Flasks stand in a tray under water and are gripped by springs stretched across it while it shakes. This is the tray's floor and its two long walls. Datum: the middle of the floor's underside; y runs along the tray.

- Two end plates, 152 mm wide and 100 mm high, are welded on with their inner faces at y = ±129.
- The carriage round the tray is 156 mm wide inside.
- Thirty springs hook into the long walls, 15 each at heights of 45 and 95 mm, 16 mm apart. Hook wire is 0.6 mm and the pull up to 3.5 N each.
- Supports 70 mm wide stand at each end from y = 127 outward. Their screws reach in to y = 125, and the floor must pass both when the tray is lifted off.
- Filled flasks weigh 2.5 kg in all; the smallest is 64 mm across.
- Water at up to 100 °C must flow through freely.
- 1,000 a year.

Floor and walls are one U of 1.5 mm stainless 304, laser cut and folded twice. That leaves only the end plates to weld, and these also hold the walls apart against the springs. At 152 mm wide the tray has 2 mm to spare on each side of the carriage.

Water has to pass, so each wall has six windows of 66 x 30 mm. They leave 16 mm bands at the two spring levels, where the 2 mm hook holes sit in solid metal. The floor has fourteen slots of 50 x 5 mm, narrow enough for the smallest flask to stand steady.

At each end the floor is cut back 3 mm over a width of 74 mm, which clears the support by 1 mm. A further notch, 16 mm wide, clears the screw tips by 2 mm as the tray goes up.

The model, in CadQuery:

```python
"""Rack. Floor and long walls; the welded ends hold the walls apart against the springs."""

import cadquery as cq

T, THICK = 1.5, 2  # sheet; end plates
CARRIAGE_L = 266
RACK_W = 152
RACK_L = 262
RACK_H = 100
SEAT_W = 70
SEAT_T = 6
SPRING_PITCH = 16
LATTICES = (95, 45)
CROSS_SPRINGS = [(SPRING_PITCH * (k - 7), z) for z in LATTICES for k in range(15)]

length = RACK_L - 2 * THICK
inside = (
    cq.Workplane(origin=(0, 0, T))
    .box(RACK_W - 2 * T, length, RACK_H - T, centered=(True, True, False))
    .edges("|Y and <Z")
    .fillet(T)
)
rack = (
    cq.Workplane()
    .box(RACK_W, length, RACK_H, centered=(True, True, False))
    .edges("|Y and <Z")
    .fillet(2 * T)
    .cut(inside)
)

springs = cq.Workplane("YZ").pushPoints(CROSS_SPRINGS).circle(1).extrude(RACK_W, both=True)
windows = (
    cq.Workplane("YZ", origin=(-RACK_W, 0, 0))
    .pushPoints([(y, z) for z in (23, 69) for y in (-84, 0, 84)])
    .rect(66, 30)
    .extrude(2 * RACK_W)
    .edges("|X")
    .fillet(5)
)
rack = rack.cut(springs).cut(windows)

slots = cq.Workplane().rarray(62, 2 * SPRING_PITCH, 2, 7).slot2D(50, 5).extrude(T)
rack = rack.cut(slots)

# clear of each seat and its screws
ends = [(0, -CARRIAGE_L / 2), (0, CARRIAGE_L / 2)]
for width, depth, r in [(SEAT_W + 4, 2 * SEAT_T + 2, 1), (16, 2 * SEAT_T + 8, 2)]:
    notches = (
        cq.Workplane()
        .pushPoints(ends)
        .rect(width, depth)
        .extrude(T)
        .edges("|Z")
        .fillet(r)
    )
    rack = rack.cut(notches)

result = rack
```
